A gearmotor swings a robot's arm about an upright axis. Its 8 mm shaft stands 20 mm out of the motor's face and has a flat 3 mm from the centre. The first 4 mm pass through a fixed floor. The arm's hollow spindle has a 16 mm bore over the shaft, and between the two goes a torque-limiting tolerance ring, 14.5 × 16 mm and 12 long, which slips at 10 Nm in either direction. Design the piece that joins shaft and ring. The arm's direction must not wander by the play of a loose fit, and no weight loads this axis one way. The requirement is 20 a year.

The ring sets the outside at 14.5 mm, and the shaft sets the bore, so what remains is length, material and how the torque gets across. I start 5 mm above the motor's face, 1 mm clear of the floor, and use the remaining 15 mm of shaft. That covers the 12 mm ring with 1.5 mm to spare at each end.

The bore is D-shaped, broached 0.02 mm larger all round so that it slides on. At 10 Nm the flat's edge carries about 3 × 10,000 / (2.65² × 15) = 285 MPa. 6061 aluminium would be crushed, so the hub is turned from quenched and tempered 42CrMo4 and blackened.

The sliding fit would leave a little play in the arm, and no weight presses it to one side. Retaining compound in the bore fills it. A set screw can't be used, because the ring covers the outside. A 0.5 mm chamfer leads the ring on.

The model, in CadQuery:

```python
"""Swing hub. Bonded on the motor's shaft, it takes the torque by its D bore, and hands it to the spindle through a tolerance ring that slips at 10 Nm.

z = 0 is the hub's lower end, 5 mm above the motor's face; z points away from the motor."""

import math
import cadquery as cq

motor_shaft_d = 8
slip = 0.02
swing_hub_d = 14.5
swing_hub_l = 15


def d_bore():
    """The section of a bore for a gearmotor's shaft and its flat."""
    radius, flat = motor_shaft_d / 2 + slip, -3 - slip
    x = math.sqrt(radius**2 - flat**2)
    return cq.Workplane("XY").moveTo(-x, flat).lineTo(x, flat).threePointArc((0, radius), (-x, flat)).close()


r, end = swing_hub_d / 2, swing_hub_l
result = (
    cq.Workplane("XY")
    .circle(r)
    .extrude(end)
    .faces(">Z")
    .edges()
    .chamfer(0.5)
    .cut(d_bore().extrude(end))
)
```
